Parcels and meals ride in this open-topped container inside a delivery robot.

Datum: centre of the deck's top face.

- At least 30 litres; 15 kg of cargo, dropped in carelessly.
- Room: end walls at x = ±188, with screw heads that stand 2.2 mm in from them; lid arms at y = ±204.
- The lid's seal is a ring 8 mm wide, from 350 × 380 mm outside to 334 × 364 mm inside. It needs a flat, continuous face at height 274.5.
- Deck nuts: M4 at x = ±152, y = ±120. Spacers hold the floor 6 mm above the deck, each with a 7 mm shank to sit in the container.
- Four foam strips, 20 × 280 mm, support the floor at x = ±35 and ±108.
- Wiped out daily; rain may drip in while the lid is open.
- 20 a year, with little money for tooling.

Twenty large hollow pieces a year suit rotational moulding: the mould is a simple shell without a core. HDPE flows well in it, takes knocks in the cold and wipes clean.

The piece is moulded as a closed box, 370 × 400 mm at its widest and 268.5 mm high, with 3 mm walls. The top is then cut out to 326 × 356 mm. What remains is a rim turned inward, which gives the seal its flat face and stiffens the mouth. It holds about 35 litres.

The sides taper by 2° from a parting line 10 mm below the top, so the box leaves the mould. Corners of 30 mm radius at the parting line, narrowing to 17 mm at the floor, keep the wall even. A 4 mm step halfway up stiffens the sides, and three ribs, raised 6 mm, stiffen the floor between the foam strips.

Four holes of 6.9 mm grip the spacers' 7 mm shanks.

At the ends, the box as drawn clears the screw heads by only 1 mm, and a rotational moulding this wide can come out 1% too big, nearly 2 mm a side. Before the mould is made, each end wall must move in 2 mm above the step, for a width of 366 mm. The top edge's radius must then shrink from 7 to 5 mm, to keep the seal on the flat.

The model, in CadQuery:

```python
"""Cargo tub. z = 0 lies 92.5 mm below the deck's top face; x and y start at the deck's centre."""

import math
import cadquery as cq

SHEET = 2.5
DECK_Z = 90
DECK_TOP = DECK_Z + SHEET
TUB, TUB_Z, TUB_TOP, TUB_WALL, TUB_DRAFT, TUB_R, TUB_RIM = (370, 400), DECK_TOP + 6, 367, 3, 2, 30, 22
TUB_PARTING, TUB_STEP = TUB_TOP - 10, 230  # a step stiffens the walls


def outline(inset, radius):
    return cq.Sketch().rect(TUB[0] - 2 * inset, TUB[1] - 2 * inset).vertices().fillet(radius)


def tub_solid(inset=0):
    lean = math.tan(math.radians(TUB_DRAFT))
    sections = []
    for z, step in ((TUB_Z + inset, 4), (TUB_STEP - 6 + inset / 8, 4), (TUB_STEP + 6 + inset / 8, 0), (TUB_PARTING, 0), (TUB_TOP - inset, 0)):
        shrink = inset + step + lean * abs(TUB_PARTING - z)
        sections.append(outline(shrink, TUB_R - shrink).moved(cq.Location(cq.Vector(0, 0, z))))
    tub = cq.Workplane("XY").placeSketch(*sections).loft(ruled=True)
    tub = tub.faces("<Z").edges().fillet(12 - inset)
    tub = tub.faces(">Z").edges().fillet(7 - inset)

    r = 24 + inset
    s = r * math.sqrt(0.5)
    for x in (-70, 0, 70):  # three ribs stiffen the floor
        rib = (
            cq.Workplane("XY", origin=(x, 0, TUB_Z - 18))
            .moveTo(0, -125 - r)
            .threePointArc((s, -125 - s), (r, -125))
            .lineTo(r, 125)
            .threePointArc((s, 125 + s), (0, 125 + r))
            .close()
            .revolve(360, (0, 0, 0), (0, 1, 0))
        )
        tub = tub.cut(rib)
    return tub


tub_rim = (
    cq.Workplane("XY", origin=(0, 0, TUB_TOP))
    .placeSketch(outline(TUB_RIM, TUB_R - TUB_RIM + 4))
    .extrude(-10)
)

tub_screws = (
    cq.Workplane("XY", origin=(0, 0, TUB_Z - 1))
    .rarray(2 * 152, 2 * 120, 2, 2)
    .circle(6.9 / 2)
    .extrude(TUB_WALL + 2)
)

result = tub_solid().cut(tub_solid(TUB_WALL)).cut(tub_rim).cut(tub_screws)
```
